This lever sets a gramophone's speed by raising or lowering a leather pad over the governor's disc. It rocks in an upright plane on a fixed shoulder, 5 mm across and 6 long; that axis is the datum. The pad, 6 x 5 mm and 3 thick, is glued under the lever, 21 to 27 mm to the right. The disc's top is 10 mm below the axis at rest, and the pad must then hang 1.4 mm above it and rise by about 1 mm more for higher speeds. A vertical 5 mm pin, reaching down to 57 mm above the axis, moves the lever. Its right side travels from 10 to 13 mm left of the axis. A flange on that pin begins 64.5 mm up. The disc pushes the pad up with about 1 N. The lever must follow the pin without slack. 200 a year.

The pin travels 2.9 mm and the pad should move 1 mm, so I make a bell crank with arms in that proportion: 21 mm to the pad's inner edge and about 61 mm up to the pin. The upright arm's left edge leans on the pin and ends 62.5 mm up, below the flange.

A spring is not needed to take up the slack. A tail reaches 30 mm to the left, and its weight tips the arm against the pin. The disc's push on the pad turns the lever the same way.

The underside is straight and 5.6 mm below the axis, so a 3 mm pad hangs 8.6 mm below it, 1.4 above the disc.

It is laser-cut from 5 mm mild steel and zinc-plated, with 1 mm of side play on the shoulder. Only the pivot is reamed, to 5.03 mm, since play there would move the pad.

The model, in FreeCAD:

```python
"""Speed yoke."""

import FreeCAD as App
import Part
from FreeCAD import Vector
from math import asin, cos, degrees, radians

INSIDE_H = 155
FOOT_H = 4
PLINTH_H = 22
TOP_T = 15
Z_FLOOR = FOOT_H + PLINTH_H
Z_UNDER = Z_FLOOR + INSIDE_H
PLATE_T = 4
FRAME_H = 90
MOTOR_PLATE_T = 1.5
MOUNT_SLEEVE_L = 25
MOUNT_GAP = (MOUNT_SLEEVE_L - TOP_T - MOTOR_PLATE_T) / 2
Z_DECK = Z_UNDER - MOUNT_GAP - PLATE_T
Z_BED = Z_DECK - FRAME_H
PILLAR_X = -2
SHOULDER_D = 5
PINION_H = 6
Z_PINION = Z_BED + 2
DISC_TOP = 6
Z_SLEEVE = Z_PINION + PINION_H
YOKE_T = 5
Z_YOKE = Z_BED + 24
YOKE_TOE = 27
PAD_T = 3
PAD_GAP = 1.4
Z_PAD = Z_SLEEVE + DISC_TOP + PAD_GAP
SPEED_X = -16
CAM_THROW = 4.5
CAM_PIN = 5
SCALE_R = 85
SCALE_ARC = 46
LEVER_W = 6
STOP_D = 6
LEVER_STOP = degrees(asin((LEVER_W + STOP_D) / 2 / SCALE_R))
SPEED_SWING = SCALE_ARC - 2 * LEVER_STOP
CAM_ANGLE = 90 - SPEED_SWING / 2

YOKE_FACE = SPEED_X + CAM_THROW * cos(radians(CAM_ANGLE)) + CAM_PIN / 2 - PILLAR_X
YOKE_TOP = Z_DECK - 3.5 - Z_YOKE


def prism(thickness, *corners):
    """A plate through corners (x, y), or (x, y, radius) where they are rounded."""
    points = [Vector(c[0], c[1], 0) for c in corners]
    outline = Part.makePolygon(points + points[:1])
    body = Part.Face(outline).extrude(Vector(0, 0, thickness))
    for x, y, radius in (c for c in corners if len(c) == 3):
        corner = Vector(x, y, thickness / 2)
        edge = min(body.Edges, key=lambda e: e.CenterOfMass.distanceToPoint(corner))
        body = body.makeFillet(radius, [edge])
    return body


def yoke_blank():
    """A bell crank: the toe carries the pad, and the tail's weight keeps the arm on the speed shaft's pin."""
    sole = Z_PAD + PAD_T - Z_YOKE
    return prism(
        YOKE_T,
        (YOKE_TOE, sole),
        (YOKE_TOE, -1, 2),
        (4, 5, 4),
        (YOKE_FACE + 5, YOKE_TOP, 2),
        (YOKE_FACE, YOKE_TOP, 1),
        (YOKE_FACE, 45),
        (-7, 6, 2),
        (-30, 6, 3),
        (-30, sole, 3),
    )


yoke = yoke_blank().cut(Part.makeCylinder((SHOULDER_D + 0.03) / 2, YOKE_T))

result = yoke
Part.show(result)
```
